- Lower half of a quadcopter's hub: it clamps four arms from below and carries the payload.
- Datum: hub centre. The arms lie on the diagonals, 20 mm wide and 10 mm thick, starting 26 mm out. Each takes M4 screws at 58 and 80 mm.
- Four M3 board-stack screws pass through on a 30.5 mm square.
- A parallel 3 mm plate closes the hub above the arms.
- Between the two plates lies a key that sets the arms square: a disc 68 mm across and 10 mm thick, with a 32 mm bore and a notch for each arm. The stack screws pass through it.
- Each arm is lifted by 75 N at 323.5 mm from the centre.
- The payload, 7.5 kg, hangs on straps that need openings near the middle. At full thrust it pulls with 162 N.
- The electronics above need air from below.
- Outdoors, dry. 1,000 a year.

The arms try to fold upward, which puts this plate in tension. At the stack screws the moment is 75 x 302 = 22,600 N mm. Over 13 mm between the plates' mid-planes that is 1,740 N.

I use 3 mm 6061-T6 sheet, cut by laser and anodised. The plate is flat, with every feature cut straight through, so after the laser only the edges of the outline and the windows need shaping.

Four triangular windows leave a 17 mm strip under each arm. Less the 3.2 mm hole, 41 mm² carries the pull at 42 MPa. The key covers the middle of each window. Between the key and the rim 7 mm stays open, which passes a strap round the rim and lets air in; more air enters through the key's bore.

The rims outside the windows are 6 mm wide. With half the payload on one rim at full thrust, 81 N over a 56 mm span gives about 126 MPa, under half the yield.

A square laser-cut edge can saw through a loaded strap. So before anodising, the outline and the four windows are rounded to 0.5 mm on both faces, which takes in both long edges of every rim. That raises the rims' stress from 126 to about 130 MPa, still under half the yield.

Four lobes reach 88 mm along the arms, which leaves 6 mm of metal beyond the outer screw holes.

CAD program (build123d, mm):

```python
"""Bottom plate."""

import math
from build123d import *

M3_CLEAR = 3.2
M4_CLEAR = 4.2
PLATE = 3
ARM_BOLTS = (58, 80)
STACK = 30.5  # standard board pattern, M3
STACK_R = STACK / math.sqrt(2)
LOBE = [(53, 71.5, 6), (71.5, 53, 6), (47, 28, 10)]
HUB_WINDOW, HUB_BORE_D = [(12, 0, 3), (41, -29, 3), (41, 29, 3)], 14  # air for the stack, and a way for the payload's straps
EDGE_ROUND = 0.5  # a square laser-cut edge can saw through a loaded strap


def rounded(points):
    """A polygon with rounded corners; a third number at a point is the radius there."""
    face = Face(Wire.make_polygon([p[:2] for p in points]))
    for x, y, r in (p for p in points if len(p) > 2 and p[2]):
        face = face.fillet_2d(r, [min(face.vertices(), key=lambda v: math.hypot(v.X - x, v.Y - y))])
    return face if face.normal_at().Z > 0 else -face


def flip(points, x=1, y=1):
    return [(p[0] * x, p[1] * y, *p[2:]) for p in points]


def both_sides(half):
    return half + flip(half, x=-1)[::-1]


def both_ends(front):
    return front + flip(front, y=-1)[::-1]


def diagonals(radius):
    return PolarLocations(radius, 4, start_angle=45)


with BuildPart() as plate:
    with BuildSketch():
        add(rounded(both_sides(both_ends([(y, x, r) for x, y, r in LOBE[2:]] + LOBE))))
        with PolarLocations(0, 4):
            add(rounded(HUB_WINDOW), mode=Mode.SUBTRACT)
    extrude(amount=PLATE)
    fillet(plate.edges().group_by(Axis.Z)[0] + plate.edges().group_by(Axis.Z)[-1], EDGE_ROUND)  # before the holes, which stay square
    Hole(HUB_BORE_D / 2)
    with diagonals(STACK_R):
        Hole(M3_CLEAR / 2)
    for r in ARM_BOLTS:
        with diagonals(r):
            Hole(M4_CLEAR / 2)

result = plate.part
```
